A small ring frames the lens of a toy drone's camera and hides the gap round it. Measure from the front face of the camera barrel, inward.

- Barrel opening: 8.5 mm across through a lip 0.7 mm thick; behind the lip the bore is 10.6 mm.
- The camera module's flat front lies 1.45 mm in and must be kept from moving forward. In its seat the module can shift 0.1 mm up or down.
- The lens on it is 2.7 mm across and stands out 0.7 mm. Nothing may touch it, or enter a 70° cone from the middle of its front.
- The barrel splits lengthwise, so the ring is laid in before it closes. It must not fall out and should need no glue.
- It is visible next to a black barrel, and gets touched by fingers.
- 200,000 a year.

Since the barrel closes round it, the ring can hold itself by a flange. It is moulded in dark grey polypropylene and needs no paint. The gate sits on the flange, where the barrel hides it.

The face is 8.3 mm across, 0.1 mm clear of the opening all round, and lies flush with the barrel. Behind it the flange is 10 mm across and 0.7 mm thick. It fills the space from the lip to the module with 0.05 mm to spare, so the same flange traps the ring and keeps the module back.

The 3.3 mm hole, when centred, clears the lens by 0.3 mm all round and flares to 4 mm at the face, well outside the view cone. The ring can shift 0.1 mm in the opening and the module 0.1 mm the other way, which leaves 0.1 mm at worst. A 3 mm hole would be 0.05 mm too tight all round, and its edge could touch the lens. The lens ends 0.75 mm below the face, so a finger or a flat floor touches the ring first. Ten shallow notches run round the edge of the face.

The model, in build123d:

```python
"""Lens bezel. Origin in the middle of the face, which looks along +z."""

from build123d import *

WALL = 0.7  # thickness of the flange, and of the barrel's lip
BEZEL_D, BEZEL_FLANGE_D, APERTURE_D, BEZEL_NOTCHES = 8.3, 10, 3.3, 10  # the aperture clears the 2.7 lens even when ring and module shift apart


def turned(corners, angle=360, rounds=()):
    """A profile (radius, z) turned about z, evenly to both sides of +x; rounds are (corner, radius)."""
    with BuildPart() as part:
        with BuildSketch(Plane.XZ.rotated((0, 0, -angle / 2 if angle < 360 else 0))) as profile:
            with BuildLine():
                Polyline(corners, close=True)
            make_face()
            for corner, radius in rounds:
                fillet(profile.vertices().sort_by_distance((*corners[corner], 0))[0], radius)
        revolve(axis=Axis.Z, revolution_arc=angle)
    return part.part


step, back = -WALL - 0.05, -2 * WALL - 0.05
with BuildPart() as bezel:
    add(turned([(APERTURE_D / 2 + 0.35, 0), (BEZEL_D / 2, 0), (BEZEL_D / 2, step), (BEZEL_FLANGE_D / 2, step), (BEZEL_FLANGE_D / 2, back),
                (APERTURE_D / 2, back), (APERTURE_D / 2, -0.6)], rounds=[(1, 0.2)]))
    with PolarLocations(BEZEL_D / 2 + 0.15, BEZEL_NOTCHES):
        Cylinder(0.55, 1, mode=Mode.SUBTRACT)

result = bezel.part
```
